Fingers and grit must be kept away from the chain at each driven wheel of a street sweeper. Measured from the wheel's axis and the steel side plate behind it, the chain runs 30 to 48 mm off the plate, reaches 67 mm from the axis round the sprocket, and leaves forward, rising at 22.7°. A turning hub of 108 mm passes out through the guard, and the tyre's inner face is 73 mm from the plate. A cross plate stands 170 mm ahead of the axis, with a window that the chain passes through. The guard goes on from outside, over the hub, through a wheel arch of 168 mm radius about the axis. The side plate has two M6 threads, 105 mm along the chain's line and 28 mm either side of it. Expect splash and thrown grit; 400 a year.

At 400 a year a deep tub is cheapest vacuum formed, so this is 4 mm ABS with 3° of draft on its walls. Inside, the floor stands 52 mm from the side plate, clear of the chain by about 4 mm, and its end has a 70 mm radius, which leaves 3 mm round the chain. The outer face is at 56 mm, so screw heads still fit inside the tyre.

A 114 mm hole clears the hub by 3 mm all round. The far end is cut off square and open, 143 mm from the axis, where the chain runs out; its lower corner stays 8 mm short of the cross plate. Two 7 mm holes sit between the chain's runs. The floor bears on 52 mm spacer sleeves and the rim ends 0.5 mm off the plate, so tightening the screws doesn't bend the walls.

The cover can't guard its open end alone. That end is square to the rising chain while the cross plate is upright, so the gap grows from 8 mm at the lower corner to 68 mm at the upper one, and about 65 mm of the chain's upper run would lie open to fingers and to grit off the tyre. A cover long enough to close it wouldn't pass the wheel arch. So the frame's designer is asked for a shield of 2 mm steel sheet, welded to the side plate and the cross plate in line with the cover's walls and its outer face. It begins 3 mm from the cover's end, a gap no wider than the one round the hub, and runs on along the chain's line to the cross plate, 6 mm at the lower corner and 70 mm at the upper one. The sweeper mustn't run without it. The model below is of the cover alone.

The part in OpenSCAD (millimetres):

```openscad
// Chain cover.

$fn = 192;

SIDES = [1, -1];  // right, left
HUB_D = 108;
GUARD_DEPTH = 52;
GUARD_DRAFT = 3;
CHAIN_COVER_R = 70;
CHAIN_COVER_LONG = 143;
CHAIN_COVER_SCREWS = [for (s = SIDES) [s * 28, 105]];
HUB_HOLE = HUB_D + 6;
SKIN = 4;


module block(x0, x1, y0, y1, z0, z1) {
    translate([x0, y0, z0])
        cube([x1 - x0, y1 - y0, z1 - z0]);
}


module disc(d, z0, z1, at = [[0, 0]]) {
    for (p = at)
        translate([p[0], p[1], z0])
            cylinder(d = d, h = z1 - z0);
}


// Half section of the tub's round end, with its top edge filleted.
module cover_profile(wall, depth) {
    top = depth + SKIN - wall;
    foot = -15;
    fillet = 3 + SKIN - wall;
    steps = 30;
    function radius(z) = CHAIN_COVER_R + SKIN - wall + (depth - z) * tan(GUARD_DRAFT);
    centre = [radius(top - fillet) - fillet / cos(GUARD_DRAFT), top - fillet];

    polygon(concat(
        [[0, foot], [radius(foot), foot]],
        [for (i = [0:steps])
            let (a = GUARD_DRAFT + (90 - GUARD_DRAFT) * i / steps)
            centre + fillet * [cos(a), sin(a)]],
        [[0, top]]
    ));
}


// A drafted tub, drawn in by wall. It runs on below the side plate's face, which is at z = 0.
module cover_body(wall, depth = GUARD_DEPTH) {
    hull()
        for (y = [0, CHAIN_COVER_LONG + 20])
            translate([0, y, 0])
                rotate_extrude()
                    cover_profile(wall, depth);
}


difference() {
    intersection() {
        cover_body(0);
        block(-100, 100, -100, CHAIN_COVER_LONG, 0.5, 100);
    }
    cover_body(SKIN);
    disc(HUB_HOLE, 0, 100);
    disc(7, 0, 100, CHAIN_COVER_SCREWS);
}
```
